Eight toggle links press down the clamp of a hand-worked sheet metal brake, used outdoors in rain and grit; this part is the lower end of a link and joins a threaded stud to a pin held between two arms 57 mm apart. The 8 mm pin turns in two lined bushes, 10 mm outside and 20 mm long, and the M10 x 0.75 stud points squarely at the pin's axis midway between the arms, its thread ending 11.5 mm and its hexagon starting 29.5 mm from that axis; it is turned to set the grip and must then stay locked. The link pushes with 10.3 kN x 472 / 252 / 8 = 2.4 kN (the levers of jaw and link about the arms' pivot) and rocks about 39 degrees against the arms, with a fixed frame 11 mm behind the pin's axis; 16,000 are needed a year.

The block takes 2.4 kN from a stud in its middle to a pin held at both sides. It is 56.4 mm wide, 0.3 mm clear of each arm, so a bush lies close beside each arm and bends the pin little. The bushes see 2,400 / (2 x 8 x 20) = 7.5 MPa.

The top face is 26 mm above the pin and its threaded hole is 18 mm deep. The stud engages 14.5 mm, can still go in by over 2 mm, and 3 mm of metal remains over the bore. The front face is 12 mm from the axis and the rear only 8 mm: the extra 4 mm gives an M5 locking screw 7 mm of thread before it meets the stud.

The section is constant, so at 16,000 a year it is extruded in 6061 and sawn. Only the bore and the two threads are machined. Anodising protects it from rain.

The model, in CadQuery:

```python
"""Link block."""

import cadquery as cq

M5 = 5
M10 = 10
FRAME_WIDTH = 56
ARM_GAP = FRAME_WIDTH + 1
ROD_D = 8
DRY_BUSH_WALL = 1
LINK_EYE_BORE = ROD_D + 2 * DRY_BUSH_WALL
LINK_BLOCK_TOP, LINK_BLOCK_FRONT, LINK_BLOCK_WALL = 26, -12, 4
LINK_HOLE_DEPTH, LINK_PLAY = 18, 0.3
LINK_BLOCK_WIDTH = ARM_GAP - 2 * LINK_PLAY
LINK_PIN_D = 8
STUD_D = M10
STUD_SCREW_Z = 20

eye = LINK_PIN_D / 2 + LINK_BLOCK_WALL

block = (
    cq.Workplane("YZ")
    .moveTo(LINK_BLOCK_FRONT, -eye)
    .rect(eye - LINK_BLOCK_FRONT, LINK_BLOCK_TOP + eye, centered=False)
    .extrude(LINK_BLOCK_WIDTH / 2, both=True)
    .edges("|X").edges("<Z").fillet(7)
    .edges("|X").edges(">Z").fillet(2)
)
block = block.faces(">X").workplane(origin=(0, 0, 0)).hole(LINK_EYE_BORE)
block = block.faces(">Z").workplane(origin=(0, 0, 0)).hole(STUD_D, LINK_HOLE_DEPTH)

stud_screw = (
    cq.Workplane("XZ", origin=(0, 0, STUD_SCREW_Z))
    .circle(M5 / 2)
    .extrude(-LINK_BLOCK_FRONT)
)

result = block.cut(stud_screw)
```
